Inside a 240 V power box, push-on terminals hang above an earthed steel floor. If one slips off its tab, it must not touch that floor.

From the centre of the floor's upper face, x across, y along, in mm:
- Terminals lie over x -26 to 26 and y -204 to 154; the lowest is 5.5 above the floor.
- The floor is flat for x ±45 and y ±215.
- Three bridges, 4 (x) by 20 (y), rise from it at x = -10, y = 10, 55 and 100. Cable ties pass under them and must stay free.
- An earth washer, 10 across, at (27, 170) needs bare steel.
- Air inside reaches about 65 °C. The insulation must not feed a fire.

One per box, 4,000 boxes a year.

A film is enough, because it only has to keep a loose terminal off the steel. I take polycarbonate of V0 grade, 0.4 thick and self-adhesive. It lies well below the lowest terminal and can't wander.

The sheet is 70 x 366, centred at y = -22. It reaches 9 past the terminals at the sides, 1 past them at one end and 7 at the other, where it stops 4 short of the earth washer.

Three windows of 6 x 22 clear the bridges by 1 all round, which allows for hand placing and keeps the tie slots open. Outer corners have a radius of 3 and the windows 1, so the film doesn't tear as it is peeled from its backing. A steel-rule die cuts outline and windows in one stroke.

CAD program (OpenSCAD, mm):

```openscad
// Liner. Origin: the middle of its underside, which lies at x = 0, y = -22 on the floor.

$fn = 96;
eps = 0.01;

// bridges lanced from the floor for the cable ties
TIE_X = -10;
TIE_Y = [100, 55, 10];
TIE_BRIDGE = [20, 4, 3.5];

// insulating film under the terminals
LINER_SIZE = [70, 366];
LINER_Y = -22;
LINER_T = 0.4;
LINER_R = 3;
LINER_WINDOW = [TIE_BRIDGE[1] + 2, TIE_BRIDGE[0] + 2, 1];

module rounded_rect(size, r) {
    offset(r = r)
        square([size[0] - 2 * r, size[1] - 2 * r], center = true);
}

module windows() {
    for (y = TIE_Y)
        translate([TIE_X, y - LINER_Y, -eps])
            linear_extrude(LINER_T + 2 * eps)
                rounded_rect([LINER_WINDOW[0], LINER_WINDOW[1]], LINER_WINDOW[2]);
}

module liner() {
    difference() {
        linear_extrude(LINER_T)
            rounded_rect(LINER_SIZE, LINER_R);
        windows();
    }
}

liner();
```
